The rod carries an actuator's thrust from its drive nut to the end fitting: 750 N in push and pull, and 2,500 N if the window jams.

Measure from the end that meets the nut. There a male M17 x 1 thread, 12 mm long, enters the rod, and the end face clamps a plastic guide. At 182.2 mm the end fitting's shoulder butts against the other end; its M17 x 1 spigot is 9 mm long.

Outside, the rod slides in a 20.15 mm bush and a 20 mm O-ring, in rain and dust. Inside, a 12 mm screw turns along its length, steadied by a plastic ring 15.7 mm across that slides in the rod.

30,000 a year.

Bush and seal want 20 mm outside, and the ring inside wants 16 mm, so drawn 6063 tube of 20 x 16 needs no work along its length. Anodising gives the seal a hard, corrosion-proof surface.

The weakest section is at the threads, where 1.5 mm of wall is left. There 2,500 N over 87 mm² is 29 MPa, and the tube would yield only near 15 kN.

Each thread is 14 mm deep, so the nut's 12 mm runs home and the end face does the clamping. Both ends are faced, chamfered and tapped alike: one set of tools serves both, and the rod can't be fitted the wrong way round. The outer edges lose only 0.2 mm, which keeps the joint with the end fitting fine.

CAD program (CadQuery, mm):

```python
"""Rod. Both ends are alike."""

import cadquery as cq

STROKE = 150
CLOSED_LENGTH = 105 + STROKE  # between the actuator's two mounting holes, with the rod in
OVERRUN = 4  # from each end of the stroke to the hard stop
LEAD_IN = 0.3
EYE_AT = 29
ROD_D, ROD_BORE = 20, 16
ROD_THREAD = 17
ROD_THREAD_L = 14
TIP_L = 29
TIP_HOLE_FROM_END = 10
JOINT_CHAMFER = 0.2
ROD_HOLE_AT = EYE_AT - CLOSED_LENGTH - STROKE
TIP_AT = ROD_HOLE_AT - TIP_HOLE_FROM_END + TIP_L
BOSS_AT = -15.8
NUT_FLANGE_T = 3
NUT_AT = BOSS_AT - OVERRUN - STROKE
GUIDE_WEB = 2
ROD_AT = NUT_AT - NUT_FLANGE_T - GUIDE_WEB
ROD_L = ROD_AT - TIP_AT

end = [(ROD_BORE / 2, ROD_THREAD_L), (ROD_THREAD / 2, ROD_THREAD_L), (ROD_THREAD / 2, LEAD_IN), (ROD_THREAD / 2 + LEAD_IN, 0), (ROD_D / 2 - JOINT_CHAMFER, 0), (ROD_D / 2, JOINT_CHAMFER)]
rod = (
    cq.Workplane("XZ")
    .polyline(end + [(r, ROD_L - z) for r, z in end[::-1]])
    .close()
    .revolve(360, (0, 0), (0, 1))
)

result = rod
```
